- Job: carries one wheel's gearmotor on the side of a robotic mower's chassis and closes the opening against rain.
- Datum: the axle; z = 0 is the gearbox face, z positive outward.
- Gearbox: 36 mm across, spigot 19 x 2.5 mm, four M3 threads on a 30 mm circle at 0, 90, 180 and 270°, shaft 12 mm. Its M3 x 10 button-head screws have an O-ring under the head, as their holes lie inside the rubber ring and would let rain past it.
- Chassis: four bosses at (±19, ±18.5), faces at z = -1, for 4.2 mm thread-forming screws with 8 mm heads.
- Rubber ring, 36.4 x 43.4 x 3 mm, in a chassis seat at z = -2.4.
- Shaft seal 12 x 19 x 5 mm, to be held here.
- The turning wheel hub, 48 mm across, begins at z = 16; a 20 mm washer begins at z = 12.
- Load: 118 N across the shaft at z = 27; 6.5 N m peak torque.
- Outdoors, wet. 40,000 a year.

The mount must stay stiff with a wheel hanging outside it, so I mould it in glass-filled nylon.

- The wheel's moment is 118 x 27 = 3.2 N m. Across the 30 mm screw circle that pulls about 106 N on one gearbox screw. A 4 mm floor takes it, with a 12 mm high wall round its edge.
- Peak torque puts 6500 / (4 x 26.5) = 61 N on each chassis screw.
- The plate is 52 mm square. That leaves the 8 mm screw heads just inside the wall.
- Four feet, 1 mm high, stand on the bosses. The screws clamp plastic on plastic, and the ring is squeezed from 3 to 2.4 mm whatever the tightening.
- A central boss holds the seal with 0.1 mm of interference against a ledge, and the other side of the ledge locates the gearbox spigot. Four short ribs brace the boss.

The part in build123d (millimetres):

```python
"""Motor mount."""

import math
from build123d import *

SIDES = (1, -1)  # the two signs of x
DRAFT = 1
CLEAR = {2.9: 3.3, 3.5: 4, 4.2: 4.8}
GASKET_T = 1
MOUNT_T = 4
MOUNT_H = 12
MOUNT_SIZE = 52
MOUNT_SCREWS, MOUNT_BOSS = [(19, 18.5), (19, -18.5)], 9
GEAR_PCD = 30
SEAL = (12, 19, 5)


def both(points):
    """Each point, and its twin across x = 0."""
    return [(s * p[0], *p[1:]) for p in points for s in SIDES]


def slope(angle):
    return math.tan(math.radians(angle))


def mitre(before, after):
    """How a corner moves when both its faces move 1 along their normals."""
    return (before + after) / (1 + before.dot(after))


def outline(points, z=0, grow=0):
    """A closed wire through corners (x, y, radius), moved outward by grow."""
    corners = [Vector(p[0], p[1], z) for p in points]
    hand = math.copysign(1, sum(a.cross(b).Z for a, b in zip(corners, corners[1:] + corners[:1])))
    spots = []
    for i, p in enumerate(corners):
        into, out = (p - corners[i - 1]).normalized(), (corners[(i + 1) % len(corners)] - p).normalized()
        p = p + mitre(Vector(into.Y, -into.X), Vector(out.Y, -out.X)) * hand * grow
        if len(points[i]) < 3:
            spots.append([p])
            continue
        radius = max(points[i][2] + grow * math.copysign(1, into.cross(out).Z) * hand, 0.3)
        half = math.acos(into.dot(out)) / 2
        reach = radius * math.tan(half)
        spots.append([p - into * reach, p + (out - into).normalized() * radius * (1 / math.cos(half) - 1), p + out * reach])
    edges = []
    for spot, following in zip(spots, spots[1:] + spots[:1]):
        edges += [Edge.make_three_point_arc(*spot)] if len(spot) > 1 else []
        edges.append(Edge.make_line(spot[-1], following[0]))
    return Wire(edges)


def oblong(width, length, radius, x=0, y=0):
    return [(x + i * width / 2, y + j * length / 2, radius)[:3 if radius else 2] for i, j in ((1, 1), (1, -1), (-1, -1), (-1, 1))]


def prism(points, z0, z1, grow=0, draft=DRAFT):
    """The outline at z0, narrowing toward z1."""
    if not draft:
        return Solid.extrude(Face(outline(points, z0, grow)), (0, 0, z1 - z0))
    return Solid.make_loft([outline(points, z0, grow), outline(points, z1, grow - abs(z1 - z0) * slope(draft))], ruled=True)


def peg(d, z0, z1, draft=DRAFT):
    """A boss or a hole: d across at z0, narrowing toward z1."""
    plane, height = Plane((0, 0, z0), x_dir=(1, 0, 0), z_dir=(0, 0, z1 - z0)), abs(z1 - z0)
    return Solid.make_cone(d / 2, d / 2 - height * slope(draft), height, plane) if draft else Solid.make_cylinder(d / 2, height, plane)


def rib(a, b, z0, z1, t=2):
    """A wall from a to b, t thick at its root z0."""
    across = Vector(b[1] - a[1], a[0] - b[0]).normalized() * t / 2
    return prism([(p[0] + s * across.X, p[1] + s * across.Y) for p, s in ((a, 1), (b, 1), (b, -1), (a, -1))], z0, z1, draft=0.6)


def ring(r, count, start=0):
    return [(r * math.cos(math.radians(start + k * 360 / count)), r * math.sin(math.radians(start + k * 360 / count))) for k in range(count)]


square = oblong(MOUNT_SIZE, MOUNT_SIZE, 5)
with BuildPart() as mount:
    add(prism(square, 0, MOUNT_H))
    add(prism(square, MOUNT_H + 1, MOUNT_T, -2.2), mode=Mode.SUBTRACT)
    add(peg(SEAL[1] + 4.6, 1, 9.5))
    for x, y in ring(1, 4, 45):
        add(rib((x * 11, y * 11), (x * 19, y * 19), 1, 8))
    add([peg(SEAL[1] + 0.2, 0, 2.8, 0), peg(15, 0, 5, 0), peg(SEAL[1] - 0.1, MOUNT_T, 10, 0), peg(SEAL[1] + 1, 9.5, 9, 45)], mode=Mode.SUBTRACT)  # pilot, and the seat of the lip seal
    with Locations(*both(MOUNT_SCREWS)):  # it is screwed down on these feet, not on its gasket
        add(peg(MOUNT_BOSS - 0.4, 0, -GASKET_T, 0))
        add(peg(CLEAR[4.2], -GASKET_T, MOUNT_T, 0), mode=Mode.SUBTRACT)
    with PolarLocations(GEAR_PCD / 2, 4):
        add(peg(3.4, 0, MOUNT_T, 0), mode=Mode.SUBTRACT)

result = mount.part
```
